Design the outer side plate of a crawler's track frame. It works in sea water and sand; 24 a year.

Datum: drive axle; distances forward, then up.
- Bearing cap: 69.6 land, four M5 on an 82 circle at 45°.
- Road-roller axles, M6: 168.75, 273.75, 425.75 and 530.75; −78.5.
- Spacers, M5: 179.75, 314.75, 447.75 and 554.75; −37.
- Cross bars, two M5 each, 12 apart: centred at 312.75 and 553.75; +44.
- Jack bar, 12 thick, M6: 647.25; 0. Its two jack screws have their lock nuts on its rear face and their heads behind these, at 612 to 633 while the belt is drawn tight; spanners must reach both.
- Idler block: 787.5; 0. It slides 15 forward and 35 back, with a 30 bush flange and M6 screws 42 above and below.

The belt runs round both axles at 113.5 inside radius. Stretched 1 %, it pulls them together with 3.8 kN, half of it on this plate.

Everything meets this plate at right angles, so a flat piece does the job. I laser-cut it from 4 mm 6061-T6.

The body is 150 high and stays inside the belt. Four round ears reach down to the roller axles. The belt's 1.9 kN passes sections with about 60 mm of height left: 1,900 / (60 × 4) = 8 MPa on average.

At the idler, three parallel slots give the 50 travel: one 32 high for the bush's flange, and two of 6.6 for the clamp screws. A tall window behind the jack bar lets spanners in to the nuts and heads; the 14 land between it and the window before the bar carries the bar's screw. While the belt is drawn tight, this land takes the whole 1.9 kN as a beam 88 long, built in at both ends: 1,900 × 88 / 8 = 20,900 N mm, on 117 mm³ beside the screw's hole, is 179 MPa. 6061-T6 yields at 240, so the land holds with a third in hand. Draw both jack screws up evenly, and stretch the belt no further than 1 %.

The cap's hole is 70, a close clearance on its land. Slanted slots and one four-sided window open the middle, and two 5 mm holes take cable ties.

CAD program (CadQuery, mm):

```python
"""Outer plate.

x runs rearward and y up, from the ground midway between the axles; the drive axle is at (393.75, 118).
"""

import cadquery as cq

CLEAR = {3: 3.4, 4: 4.5, 5: 5.5, 6: 6.6, 8: 9}
BELT_PITCH = 45
BELT_HOLES = 51
TEETH = 16
AXLE_Y = (BELT_HOLES - TEETH) * BELT_PITCH / 4
WHEEL_R = 113.5
BELT_T = 3.2
RIB_H = 1.3
AXLE_Z = WHEEL_R + BELT_T + RIB_H
PLATE_T = 4
PLATE_LOW = 46
PLATE_TOP = 196
ROLLER_D = 70
ROLLER_YS = (225, 120, -32, -137)
ROLLER_Z = AXLE_Z - WHEEL_R + ROLLER_D / 2
SPACER_Z = 81
SPACER_YS = (214, 79, -54, -161)
BAR_Z = 162
BAR_YS = (81, -160)
BAR_HOLES = 6
BLOCK_SCREW_Z = 42
SLACK, TAUT = 35, 15  # the idler's travel: the belt's strips pass the teeth at 29 back, and 1.3 % can be taken up
SLOTS = ((-192, 110), (-233, 124), (-274, 124))  # upright windows; a spanner reaches the jack screws and their nuts through the first two
JACK_Y = (SLOTS[1][0] + SLOTS[2][0]) / 2
CAP_PCD = 82
CAP_HOLE = 70


def outline(*points):
    """A plate of a closed outline; a third number rounds that corner."""
    plate = cq.Workplane("XY").polyline([p[:2] for p in points]).close().extrude(PLATE_T)
    for x, y, r in (p for p in points if len(p) > 2):
        plate = plate.edges(cq.selectors.NearestToPointSelector((x, y, PLATE_T / 2))).fillet(r)
    return plate


nose, tail, idler = -AXLE_Y - 50, AXLE_Y + 58, -AXLE_Y + (SLACK - TAUT) / 2

windows = cq.Workplane("XY").pushPoints(SLOTS).rect(27, 88).extrude(PLATE_T).edges("|Z").fillet(9)

part = (
    outline((nose, AXLE_Z - 47, 20), (-330, PLATE_LOW, 60), (10, PLATE_LOW, 20), (35, 60, 20), (85, 60, 15), (100, PLATE_LOW), (370, PLATE_LOW, 60), (tail, AXLE_Z - 46, 35), (tail, AXLE_Z + 46, 35), (370, PLATE_TOP, 60), (-330, PLATE_TOP, 60), (nose, AXLE_Z + 47, 20))
    .pushPoints([(y, ROLLER_Z) for y in ROLLER_YS]).circle(12).extrude(PLATE_T)
    # chevrons
    .pushPoints([(158, 160), (-110, 160)]).slot2D(62, 18, 45).cutThruAll()
    .pushPoints([(155, 89), (-113, 89), (272, 89)]).slot2D(62, 18, -45).cutThruAll()
    .cut(windows)
    .cut(outline((-8, 105, 4), (61, 105, 4), (52, 131, 4), (-17, 131, 4)))
    .pushPoints([(idler, AXLE_Z)]).slot2D(SLACK + TAUT + 32, 32).cutThruAll()
    .pushPoints([(idler, AXLE_Z - BLOCK_SCREW_Z), (idler, AXLE_Z + BLOCK_SCREW_Z)])
    .slot2D(SLACK + TAUT + CLEAR[6], CLEAR[6]).cutThruAll()
)

part = (
    part
    .pushPoints([(y, SPACER_Z) for y in SPACER_YS]).circle(CLEAR[5] / 2).cutThruAll()
    .pushPoints([*((y, ROLLER_Z) for y in ROLLER_YS), (JACK_Y, AXLE_Z)]).circle(CLEAR[6] / 2).cutThruAll()
    .pushPoints([(207, 164), (-60, 164)]).circle(5 / 2).cutThruAll()  # for cable ties
    .pushPoints([(y + side * BAR_HOLES, BAR_Z) for y in BAR_YS for side in (-1, 1)]).circle(CLEAR[5] / 2).cutThruAll()
    .pushPoints([(AXLE_Y, AXLE_Z)]).circle(CAP_HOLE / 2).cutThruAll()
    .center(AXLE_Y, AXLE_Z).polarArray(CAP_PCD / 2, 45, 360, 4).circle(CLEAR[5] / 2).cutThruAll()
)

result = part
```
